The rotor of a six-pole motor needs an iron core, 45 mm long, to carry its magnets and bring 3.6 Nm to the shaft. The shaft's seat is ground to 18.04 mm, and the core is pressed on warm.

The magnets are curved blocks, 14.5 mm wide, with an inner radius of 16.53 mm. They are glued on in three rows along the core, six to a row. Each row is turned 6.67° from the last. The gluer needs something to set them against, no higher than 1.5 mm. Flux is 0.52 mWb a pole. The finished rotor runs at 4,000 rpm, so bore and rim must be true to each other. Plan for 1,500 rotors a year.

Three rows at different angles would need a stepped solid core. From sheets it is easy: one shape, with 30 sheets turned for each row. I stamp 0.5 mm M400-50A, and 135,000 sheets a year pay for a compound die. It cuts bore and rim in one stroke, so they run true.

The rim is 33 mm across, which leaves 0.03 mm for glue under the magnets. Six ribs, 2 mm wide and 0.7 mm high, space them with about 0.15 mm of play a side.

The bore is punched small and reamed to 18 H7 through the bonded stack, so the press fit is even. The ring is 7.5 mm deep: 0.26 mWb / (7.5 x 45 mm) = 0.8 T, well below saturation. Six 3 mm holes lie under the middles of the magnets, where little flux runs round the ring.

CAD program (CadQuery, mm):

```python
"""Rotor lamination."""

import cadquery as cq

SHEET_T = 0.5
POLES = 6
CORE_D, CORE_BORE = 33, 18
CORE_HOLE_D, CORE_HOLE_PCD = 3, 25.5
CORE_RIB_W, CORE_RIB_H = 2, 0.7

core = (
    cq.Workplane("XY")
    .circle(CORE_D / 2)
    .circle(CORE_BORE / 2)
    .polarArray(CORE_HOLE_PCD / 2, 0, 360, POLES)
    .circle(CORE_HOLE_D / 2)
    .extrude(SHEET_T)
)

# The ribs space the magnets
ribs = (
    cq.Workplane("XY")
    .polarArray(CORE_D / 2, 180 / POLES, 360, POLES)
    .rect(2 * CORE_RIB_H, CORE_RIB_W)
    .extrude(SHEET_T)
    .edges("|Z")
    .fillet(0.3)
)

lamination = core.union(ribs)

result = lamination
```
